The floor of a spraying drone's two-plate deck, 200 a year and wet with pesticide, holds eight arms, one every 45° from x, each pulling outward with 0.87 kN through M3 screws 140 and 188 mm from the centre, 12 mm to both sides. Further M3 screws sit 192 mm out midway between arms, at (±60, ±83) and (±34, ±34), and two per arm clip: 184.5 mm out, 35.8 mm to one side and 30.2 to the other, but 187.3, 39.9 and 26.1 at 0° and 180° (the longer side is anticlockwise at 0, 45, 90 and 225°, otherwise clockwise). M4 screws sit at (±137.7, ±108), (±124.7, ±100), (±124.7, ±116), (±153, −51) and (±169, −51), M5 at (±65, ±118), and grommets for 12 mm holes at (−44, 170) and (−150, 70), while folded arms come within 210 mm of the centre.

The plate is mostly a hole pattern, so I laser-cut it flat in one setting: all 86 holes share one datum, and 200 a year needs no tool.

An octagon with an edge facing each arm puts material where the screws are. At 196 mm from centre to edge it keeps 8 mm beyond the outer clamp screws and 14 mm clear of the folded arms. Corners are rounded to 20 mm.

Each arm's 0.87 kN spreads over four screws. That is 217 N on a 3 mm screw in 1.9 mm sheet, or 38 MPa of bearing. The pull itself is only about 3 MPa across an edge 162 mm long. Bending between the screws asks more of thin sheet, so I take 7075-T6 and anodise it against the spray.

Holes are 3.4, 4.5 and 5.5 mm, medium clearance, so that so many screws all find their threads.

The part in CadQuery (millimetres):

```python
"""Lower plate."""

from math import cos, radians, sin, tan
import cadquery as cq

CLEAR = {3: 3.4, 4: 4.5, 5: 5.5}  # ISO 273, medium
ARMS = 8
ARM_STEP = 360 / ARMS
ARM_Z = 441
PLATE = 1.9
DECK_GAP = 44
DECK_FLAT = 196  # centre to each of the eight edges
DECK_CORNER = 20
LOWER_TOP = ARM_Z - DECK_GAP / 2
LOWER_Z = LOWER_TOP - PLATE
SPACER_R = 192
HATCH_POSTS = [(sx * 60, sy * 83) for sx in (1, -1) for sy in (1, -1)]
GROMMET_HOLE = 12
PUMP_GROMMET = (-44, 170)
LAMP_GROMMET = (-150, 70)
CLAMP_STATIONS = (140, 188)  # two clamps hold each hinge root
CLAMP_SCREW_Y = 12
HINGE_R = 210
FOOT_ROLL, SIDE_ROLL = 5, 12  # hinges are turned about the tube: the side arms fold past the booms, the six others alike, past the skid ends
ROLLS = [SIDE_ROLL, FOOT_ROLL, FOOT_ROLL, -FOOT_ROLL, -SIDE_ROLL, FOOT_ROLL, -FOOT_ROLL, -FOOT_ROLL]
FOLD, FOLD_TO_SKID = 90, 82.6  # the side arms rest on the skids, and the craft stands on the six other end caps
FOLDS = [FOLD if k % (ARMS // 2) else FOLD_TO_SKID for k in range(ARMS)]
PIN_X = 7
PIN_Z = -11
CLIP_H = 17
CLIP_BACKSET = 2.5
CLIP_SCREW = (-41, 33)
SKID_X = 260
SKID_Z = 13
LEG_Y = 108
LEG_LEAN = 18
LEG_REACH = (LOWER_Z - SKID_Z) / cos(radians(LEG_LEAN))
LEG_TOP_X = SKID_X - LEG_REACH * sin(radians(LEG_LEAN))
SOCKET_SCREWS = [(9, 0), (-4, 8), (-4, -8)]
POSTS = [(sx * 65, sy * 118) for sx in (1, -1) for sy in (1, -1)]
STRUT_TOP = (161, -67, 394)
BRACKET_SCREW_X = 8
BRACKET_SCREW_Y = 16
BOARD_SCREWS = [(sx * 34, sy * 34) for sx in (1, -1) for sy in (1, -1)]


def polar(radius, angle):
    return radius * cos(radians(angle)), radius * sin(radians(angle))


def circle_of(diameter, count=4, start=45):
    return [polar(diameter / 2, start + 360 * i / count) for i in range(count)]


def turned(x, y, angle):
    c, s = polar(1, angle)
    return x * c - y * s, x * s + y * c


def on_arms(radii, sideways):
    """Places at these radii, to both sides of each arm."""
    return [turned(r, s * sideways, k * ARM_STEP) for k in range(ARMS) for r in radii for s in (1, -1)]


CLAMP_HOLES = on_arms(CLAMP_STATIONS, CLAMP_SCREW_Y)
SPACERS = circle_of(2 * SPACER_R, ARMS, ARM_STEP / 2)
SOCKET_HOLES = [(sx * (LEG_TOP_X + x), sy * LEG_Y + y) for sx in (1, -1) for sy in (1, -1) for x, y in SOCKET_SCREWS]
BRACKET_HOLES = [(sx * STRUT_TOP[0] + s * BRACKET_SCREW_X, STRUT_TOP[1] + BRACKET_SCREW_Y) for sx in (1, -1) for s in (1, -1)]
CLIP_DROP = ARM_Z - LOWER_Z + CLIP_H / 2
CLIPS = [(HINGE_R + PIN_X - PIN_Z - CLIP_BACKSET + (CLIP_DROP + PIN_Z) * cos(radians(FOLDS[k])), CLIP_DROP * tan(radians(ROLLS[k]))) for k in range(ARMS)]
CLIP_SCREWS = [(CLIP_SCREW[0], s * CLIP_SCREW[1]) for s in (1, -1)]
CLIP_HOLES = [turned(x + dx, y + dy, k * ARM_STEP) for k, (x, y) in enumerate(CLIPS) for dx, dy in CLIP_SCREWS]
LOWER_HOLES = {CLEAR[3]: CLAMP_HOLES + SPACERS + HATCH_POSTS + BOARD_SCREWS + CLIP_HOLES, CLEAR[4]: SOCKET_HOLES + BRACKET_HOLES, CLEAR[5]: POSTS,
               GROMMET_HOLE: [PUMP_GROMMET, LAMP_GROMMET]}

plate = (
    cq.Workplane("XY")
    .polyline(circle_of(2 * DECK_FLAT / cos(radians(ARM_STEP / 2)), ARMS, ARM_STEP / 2))
    .close()
    .extrude(PLATE)
    .edges("|Z")
    .fillet(DECK_CORNER)
)
for d, places in LOWER_HOLES.items():
    plate = plate.cut(cq.Workplane("XY").pushPoints(places).circle(d / 2).extrude(PLATE))

result = plate
```
